Eighteen cables, 3 to 6 mm thick, run lengthwise under a machine's tabletop and need something to lie on and be tied to. Three supports carry them in each machine, so 36 a year.

Each support hangs on the rear face of a horizontal aluminium rail 50 mm high. A slot for M6 nuts runs along the middle of that face; take the slot's centre line on the face as datum. The cables lie side by side from 14 to 133 mm behind the face, and their underside is 73 mm below the datum.

The cables weigh little. The real load is a technician who pulls down on the free end with 100 N. The support must not bend permanently.

One bend gives both the leg on the rail and the shelf. The shelf is 145 mm long and 44 mm wide, with its top 73 mm below the slot, and it ends 12 mm beyond the last cable's line.

The hand's pull sets the thickness: 100 N × 145 mm on a 44 x 4 mm section is 124 MPa, about half of S235's yield. At 3 mm it would be 220 MPa, with hardly anything in hand.

Two 6.6 mm holes, 24 mm apart, keep the bar from turning on the rail. Four slots of 24 x 5 mm in a row along the shelf let a cable tie pass almost anywhere across the bundle. The part is laser cut, bent and zinc plated.

CAD program (build123d, mm):

```python
"""Tie bar."""

from functools import cache
from build123d import *

UP = (0, 0, 1)
REAR = (0, 1, 0)
HANG = (Align.CENTER, Align.CENTER, Align.MAX)
CLEAR = {3: 3.4, 4: 4.5, 5: 5.5, 6: 6.6, 8: 9}  # ISO 273 clearance holes
TABLE = 900
TOP_T = 12
FRAME_TOP = TABLE - TOP_T
PROFILE = 50
HALF = PROFILE / 2
TIE_BAR = (44, 145)
TIE_BAR_T = 4
TIE_BAR_Z = 790
TIE_BAR_SCREWS = 24


def facing(way, points):
    """A place at each point, with its z along the way."""
    return [Plane(origin=p, z_dir=way).location for p in points]


def span(size):
    return -size / 2, size / 2


def drilled(way, points, d, depth):
    """Holes into the face that looks along the way."""
    with Locations(*facing(way, points)):
        Cylinder(d / 2, depth, align=HANG, mode=Mode.SUBTRACT)


def slots(length, width, points, plane=Plane.XY):
    with BuildSketch(plane) as shape:
        with Locations(*points):
            SlotOverall(length, width)
    return shape.sketch


def bent_section(points, t, plane):
    """A sheet's section along its outer corners, the metal to the left of the way, bent to an inner radius of t."""
    corners = [Vector(*p) for p in points]
    lefts = [Vector(a.Y - b.Y, b.X - a.X).normalized() * t for a, b in zip(corners, corners[1:])]
    inner = [p + shift for p, shift in zip(corners, [lefts[0], *(a + b for a, b in zip(lefts, lefts[1:])), lefts[-1]])]
    with BuildSketch(plane) as shape:
        with BuildLine():
            FilletPolyline(*corners, radius=2 * t)
            FilletPolyline(*inner, radius=t)
            Line(corners[0], inner[0])
            Line(corners[-1], inner[-1])
        make_face()
    return shape.sketch


@cache
def make_tie_bar():
    """From the slot in the centre rail's rear face."""
    (width, length), t = TIE_BAR, TIE_BAR_T
    under = TIE_BAR_Z - t - (FRAME_TOP - HALF)
    with BuildPart() as bar:
        extrude(bent_section([(0, 15), (0, under), (length, under)], t, Plane.YZ), width / 2, both=True)
        drilled(REAR, [(x, t, 0) for x in span(TIE_BAR_SCREWS)], CLEAR[6], t)
        extrude(slots(24, 5, [(y, 0) for y in range(32, length - 15, 31)], Plane((0, 0, under), x_dir=REAR, z_dir=UP)), t, mode=Mode.SUBTRACT)  # for cable ties
    return bar.part


result = make_tie_bar()
```
